This part closes the wearer's side of a right hip drive round its turning output. Datum: hip axis, x forward, y up, z away from the wearer from the output's inner face, in mm.

The output is 74 across. Its flange turns below z 9.8, and a stop dog of 49.2 radius sweeps above z 13.6, from 51° through 90° to 229°. A 37-wide lug sweeps from 240° through 270° to 40°; beyond 53 radius its end rises to z 23.4. A rubber wiper, 83 across and 0.5 thick, has to be carried so that it rubs on the output.

The outer cover, 104 across with a 2 wall, meets it at z 13. M3 screws pass through at (41.0, −17.4), (−47.0, 29.7) and (−9.9, 64.9) to a plate whose underside is at z 19.8. Two hollow frames join at z 23: an oval 46 × 38 at (−58.5, 26.0), heading 156°, and one 37 × 28 at (−19.2, 84.9), heading 115°. The plate runs a tongue into each, 33 and 25 wide, and a foam gasket, 3 thick and squeezed to 2, seals each joint.

A hip shield screws on at z 0.7, radius 43.5, at 91° and 187°; the hip leans on it, and a slide ring on the shield, 0.3 off the output, passes the push to the output's face. Sweat and splashes; 200 a year.

Only 3.8 mm is free between flange and dog, so the floor is a thin disc from z 11 to 12.6. That leaves 1.2 mm below it, and 0.5 mm between the wiper on top and the dog. The bore of 77 mm clears the output by 1.5 mm all round, and the wiper is bonded over that gap.

The hip shield needs a footing that the lug never crosses. An arc 9 mm wide comes down to z 0.7 between 91° and 187°, with a hole for a heat-set insert at each end.

Three 9 mm bosses rise to the plate, so the screws clamp solid plastic rather than bend the floor. Their heads sit in deep 6.2 mm wells. A lip 0.8 mm thick and 2 mm high goes up inside the outer cover against splashes.

The half stubs toward the frames make this an awkward moulding; printed in PA12 powder, it needs no tool.

The model, in FreeCAD:

```python
"""Right inner cover."""

import math
import FreeCAD as App
import Part
from FreeCAD import Vector

SHIELD_T = 2.6
SHIELD_GAP = 1.3
DRIVE_D, DRIVE_T, STUB_BLEND = 104, 45, 16
COVER_WALL, COVER_Z, COVER_FLOOR, COVER_SPLIT, COVER_BORE = 2, 11, 12.6, 13, 77
REBATE_H = 2
REBATE_PLAY = 0.2
MOUTH_LIP = 1.1
MOUTH_LAND = 4
MOUTH_T = 2
MOUTH_SINK = 1.4
WIPER_D = 83
FOOT_R = 43.5
FOOT_W = 9
FOOT_H = 4.6
FOOT_ANGLE = 139
FOOT_SPAN = 96
DOME = [(29, DRIVE_T), (36, 44.4), (43, 42.6), (48, 39.4), (51, 34.5), (DRIVE_D / 2, 28)]  # radius, height
SEAM = 0.3
KEY_ANGLE = 67
COVER_SCREW_R, COVER_SCREW_S, COVER_SCREW_ASIDE, COVER_SCREW_Z, COVER_BOSS = 44.5, 55, 8, 15, 9
FRAME_Z = 23
BRIDGE_ANGLE = 156
BRIDGE_SEAM = 64
BRIDGE_STUB = [(26, -33, 38, 13, 41, 2.2), (34, -31, 37, 12, 41.6, 2.2), (44, -26.5, 31, 8.5, 42, 2.1), (54, -23.8, 25.5, 5, 42, 2), (BRIDGE_SEAM - SEAM, -23, 23, 4, 42, 2)]
ARM_ANGLE = 115
ARM_SEAM = 85
ARM_OFFSET = 18.5
ARM_STUB = [(18, -2, 45, 12, 42, 3.4), (35, -2, 45.5, 11.6, 41.8, 3.4), (52, -1, 42.5, 10.4, 40.6, 3.1), (69, -0.4, 39.5, 9.5, 38.7, 2.8), (ARM_SEAM - SEAM, 0, 37, 9, 37, 2.6)]
CHASSIS_Z = 19.8
BRIDGE_TONGUE_W = 33
BRIDGE_TONGUE_L = 32
ARM_TONGUE_W = 25
ARM_TONGUE_L = 65
UP = Vector(0, 0, 1)


def polar(radius, angle, z=0):
    return Vector(radius * math.cos(math.radians(angle)), radius * math.sin(math.radians(angle)), z)


def along(angle, distance, across=0, z=0):
    """A point on a frame that leaves the hip axis at that angle."""
    return polar(distance, angle, z) + polar(across, angle - 90)


def station(angle, distance, across, z):
    """A placement across a frame, Y up and Z away from the drive."""
    turn = App.Rotation(polar(1, angle + 90), UP, polar(1, angle), "ZXY")
    return App.Placement(along(angle, distance, across, z), turn)


def clean(shape):
    """The shape with its split faces and edges joined, also across the seam of a loft."""
    unify = Part.ShapeUpgrade.UnifySameDomain(shape, True, True, True)
    unify.allowInternalEdges(False)
    unify.build()
    return unify.shape()


BRIDGE_MOUTH, ARM_MOUTH = (46, 38, 2), (37, 28, 2.6)  # width, thickness, fullness
STUB_ENDS = [
    (station(BRIDGE_ANGLE, BRIDGE_SEAM - SEAM, 0, FRAME_Z), BRIDGE_MOUTH),
    (station(ARM_ANGLE, ARM_SEAM - SEAM, ARM_OFFSET, FRAME_Z), ARM_MOUTH),
]
COVER_SCREWS = [polar(COVER_SCREW_R, KEY_ANGLE - 90), along(BRIDGE_ANGLE, COVER_SCREW_S, COVER_SCREW_ASIDE), along(ARM_ANGLE, COVER_SCREW_S + 8, ARM_OFFSET)]
FOOT_SCREWS = [polar(FOOT_R, FOOT_ANGLE + side * FOOT_SPAN / 2) for side in (1, -1)]


def section(place, width, height, fullness=2):
    """An oval outline: 2 is an ellipse, 3 is fuller."""
    def swell(v, power):
        return math.copysign(abs(v) ** power, v)

    points = []
    for k in range(20):
        t = math.radians(18 * k - 90)
        t = math.atan2(swell(math.sin(t), fullness / 2), swell(math.cos(t), fullness / 2))
        x = width / 2 * swell(math.cos(t), 2 / fullness)
        y = height / 2 * swell(math.sin(t), 2 / fullness)
        points.append(place.multVec(Vector(x, y, 0)))
    curve = Part.BSplineCurve()
    curve.interpolate(Points=points, PeriodicFlag=True, Parameters=[float(k) for k in range(21)])
    return curve.toShape()


def stub(angle, rows, wall):
    """The flare from the drive into a frame; with a wall, the room in it."""
    wires = []
    for k, (s, n0, n1, z0, z1, fullness) in enumerate(rows):
        past = 1 if wall and k == len(rows) - 1 else 0
        place = station(angle, s + past, (n0 + n1) / 2, (z0 + z1) / 2)
        wires.append(Part.Wire([section(place, n1 - n0 - 2 * wall, z1 - z0 - 2 * wall, fullness)]))
    return Part.makeLoft(wires, True, False, False, 8)


def dome_curve(points):
    curve = Part.BSplineCurve()
    curve.interpolate(Points=points, InitialTangent=Vector(1, 0, 0), FinalTangent=Vector(0, 0, -1))
    return curve.toShape()


def puck(wall):
    """The domed barrel of the drive; with a wall, the room in it."""
    crown = dome_curve([Vector(r, 0, z) for r, z in DOME])
    points = []
    for k in range(7):
        u = crown.Curve.parameterAtDistance(crown.Length * k / 6, crown.FirstParameter)
        tangent = crown.tangentAt(u)
        points.append(crown.valueAt(u) + Vector(tangent.z, 0, -tangent.x) * wall)
    rim, floor = DRIVE_D / 2 - wall, COVER_Z + (COVER_FLOOR - COVER_Z) * wall / COVER_WALL
    corners = [points[-1], Vector(rim, 0, floor + (0 if wall else 1))]
    if not wall:
        corners.append(Vector(rim - 1, 0, floor))
    corners += [Vector(0, 0, floor), Vector(0, 0, DRIVE_T - wall), points[0]]
    edges = [dome_curve(points)] + [Part.LineSegment(a, b).toShape() for a, b in zip(corners, corners[1:])]
    profile = Part.Face(Part.Wire(edges)).rotated(Vector(0, 0, 0), UP, 270)
    return profile.revolve(Vector(0, 0, 0), UP, 360)


def drive_body(wall=0):
    parts = puck(wall), stub(ARM_ANGLE, ARM_STUB, wall), stub(BRIDGE_ANGLE, BRIDGE_STUB, wall)
    body = clean(parts[0].fuse(parts[1]))
    body = clean(body.fuse(parts[2]))
    if not wall:
        # blend the upper edges where the stubs meet the barrel
        old = Part.makeCompound([edge for part in parts for edge in part.Edges])
        blend = []
        for edge in body.Edges:
            middle = edge.valueAt(edge.getParameterByLength(edge.Length / 2))
            if middle.z > DOME[-1][1] + 2 and Part.Vertex(middle).distToShape(old)[0] > 0.01:
                blend.append(edge)
        body = body.makeFillet(STUB_BLEND, blend)
    return body


def tongues(play=0):
    """The room of the two tongues of the chassis, which are the cores of the frames."""
    boxes = []
    for angle, across, length, width in ((BRIDGE_ANGLE, 0, BRIDGE_SEAM + BRIDGE_TONGUE_L, BRIDGE_TONGUE_W), (ARM_ANGLE, ARM_OFFSET, ARM_SEAM + ARM_TONGUE_L, ARM_TONGUE_W)):
        box = Part.makeBox(length + play, width + play, CHASSIS_Z, Vector(-play / 2, -(width + play) / 2, 0))
        place = App.Placement(along(angle, 0, across), App.Rotation(UP, angle))
        boxes.append(box.transformed(place.toMatrix()))
    return boxes


def mouth_prism(end, mouth, inside, start, length):
    """A frame's oval at its seam, so far inside its skin, as twelve arcs, extruded."""
    width, thickness, fullness = mouth
    place = end * App.Placement(Vector(0, 0, start), App.Rotation())
    edge = section(place, width - 2 * inside, thickness - 2 * inside, fullness)
    points = [edge.valueAt(edge.Curve.parameterAtDistance(edge.Length * k / 24, edge.FirstParameter)) for k in range(24)]
    arcs = [Part.Arc(points[k], points[k + 1], points[(k + 2) % 24]).toShape() for k in range(0, 24, 2)]
    return Part.Face(Part.Wire(arcs)).extrude(end.Rotation.multVec(Vector(0, 0, length)))


def stub_lands():
    """The lands on which the gaskets bear."""
    lands = []
    for end, mouth in STUB_ENDS:
        outer = mouth_prism(end, mouth, 0.7, -MOUTH_SINK, -MOUTH_T)
        inner = mouth_prism(end, mouth, MOUTH_LAND, -MOUTH_SINK + 1, -MOUTH_T - 2)
        lands.append(outer.cut(inner))
    return lands


def cover_shell(room):
    """Both covers as one, with the seat of a gasket in each stub."""
    shell = clean(drive_body().cut(room))
    for end, mouth in STUB_ENDS:
        shell = shell.cut(mouth_prism(end, mouth, MOUTH_LIP, -MOUTH_SINK, 2 * MOUTH_SINK))
    return clean(shell)


def lap(body, height, short):
    """What lies inside that body where the covers meet, raised by height."""
    level = clean(Part.makePlane(300, 300, Vector(-150, -150, COVER_SPLIT)).common(body))
    prism = Part.makeCompound([face.extrude(Vector(0, 0, height)) for face in level.Faces])
    for end, _ in STUB_ENDS:
        box = Part.makeBox(DRIVE_D / 2, DRIVE_T, 10, Vector(-DRIVE_D / 4, -DRIVE_T / 2, -MOUTH_SINK - MOUTH_T - short))
        prism = prism.cut(box.transformed(end.toMatrix()))
    return prism


def shield_foot(z):
    first, middle, last = FOOT_ANGLE - FOOT_SPAN / 2, FOOT_ANGLE, FOOT_ANGLE + FOOT_SPAN / 2
    outer, inner = FOOT_R + FOOT_W / 2, FOOT_R - FOOT_W / 2
    arcs = [
        Part.Arc(polar(outer, first, z), polar(outer, middle, z), polar(outer, last, z)),
        Part.Arc(polar(outer, last, z), polar(FOOT_R, last, z) + polar(FOOT_W / 2, last + 90), polar(inner, last, z)),
        Part.Arc(polar(inner, last, z), polar(inner, middle, z), polar(inner, first, z)),
        Part.Arc(polar(inner, first, z), polar(FOOT_R, first, z) + polar(FOOT_W / 2, first - 90), polar(outer, first, z)),
    ]
    return Part.Face(Part.Wire([arc.toShape() for arc in arcs]))


def make_inner_cover():
    foot_z = FOOT_H - SHIELD_T - SHIELD_GAP
    room = drive_body(COVER_WALL)
    below = Part.makeBox(300, 300, COVER_SPLIT, Vector(-150, -150, 0))
    cover = clean(cover_shell(room).common(below))
    rebate = lap(drive_body(COVER_WALL / 2 + REBATE_PLAY), REBATE_H, 2 * REBATE_PLAY).cut(lap(room, REBATE_H, 0))
    cover = clean(cover.fuse(rebate))

    # the lands go on where the outer cover has to pass the tongues
    land_room = below
    for tongue in tongues(1 - 2 * REBATE_PLAY):
        land_room = land_room.fuse(tongue)
    for land in stub_lands():
        cover = clean(cover.fuse(land.common(land_room)))

    # the wiper's seat
    seat_h = COVER_FLOOR - COVER_Z - 0.2
    cover = clean(cover.fuse(Part.makeCylinder(WIPER_D / 2 + 0.5, seat_h, Vector(0, 0, COVER_FLOOR - seat_h))))

    cover = clean(cover.fuse(shield_foot(foot_z).extrude(Vector(0, 0, COVER_FLOOR - foot_z))))
    for spot in FOOT_SCREWS:
        cover = cover.cut(Part.makeCylinder(2, 6, spot + Vector(0, 0, foot_z)))

    boss_room = drive_body(COVER_WALL / 2)
    for spot in COVER_SCREWS:
        cover = clean(cover.fuse(Part.makeCylinder(COVER_BOSS / 2, CHASSIS_Z, spot).common(boss_room)))
    for spot in COVER_SCREWS:
        cover = cover.cut(Part.makeCylinder(3.1, COVER_SCREW_Z, spot))
        cover = cover.cut(Part.makeCylinder(1.7, 2 * DRIVE_T, spot - Vector(0, 0, DRIVE_T)))
    cover = cover.cut(Part.makeCylinder(COVER_BORE / 2, 2 * DRIVE_T, Vector(0, 0, -DRIVE_T)))
    return clean(cover)


result = make_inner_cover()
Part.show(result)
```
